We need a fixed stop for the sheaths of control cables on a field machine. Each sheath ends in an M8 threaded sleeve, 30 mm long, held by a thin nut (13 mm across flats, 4 mm thick) on either side of the stop. The wire must run 17 mm off a flat steel frame face and parallel to it. The sheath pushes along its own axis with up to 250 N, either way. The fitter sets the cable's length on the two nuts with an ordinary open spanner. Mud and rain reach it. There are seven on each machine, 2,100 a year: four on the frame, and three on flat steel faces of the depth control (the handle stem's stay, the depth lever and the depth rocker).

The job is a hole held 17 mm off the frame, so a flat tab is enough. It is laser-cut from 6 mm S235, welded along its foot and painted with the piece that carries it.

The load bends it at the foot: 250 N × 17 mm on a section 24 × 6 mm gives 30 MPa. That is low enough for plain mild steel without a gusset.

The hole is 9 mm, so the M8 sleeve passes freely and the nuts do the locating. The tab is 24 mm wide and reaches 12 mm above the hole's centre. A nut measures 15 mm over its corners, so it seats fully on flat metal. Under the nut 9.5 mm stays free for the weld. The two upper corners are rounded to 8 mm.

The part in CadQuery (millimetres):

```python
"""Cable lug. Drawn about its hole; the foot lies toward -y."""

import cadquery as cq

CLEAR = {5: 5.5, 6: 6.6, 8: 9, 10: 11, 12: 13.5}
CABLE_LUG = 17
LUG_T = 6

hole = CLEAR[8]
t = LUG_T

result = (
    cq.Workplane("XY")
    .moveTo(-12, -CABLE_LUG)
    .lineTo(12, -CABLE_LUG)
    .lineTo(12, 12 - 8)
    .tangentArcPoint((12 - 8, 12), relative=False)
    .lineTo(-12 + 8, 12)
    .tangentArcPoint((-12, 12 - 8), relative=False)
    .close()
    .moveTo(0, 0)
    .circle(hole / 2)
    .extrude(t)
)
```
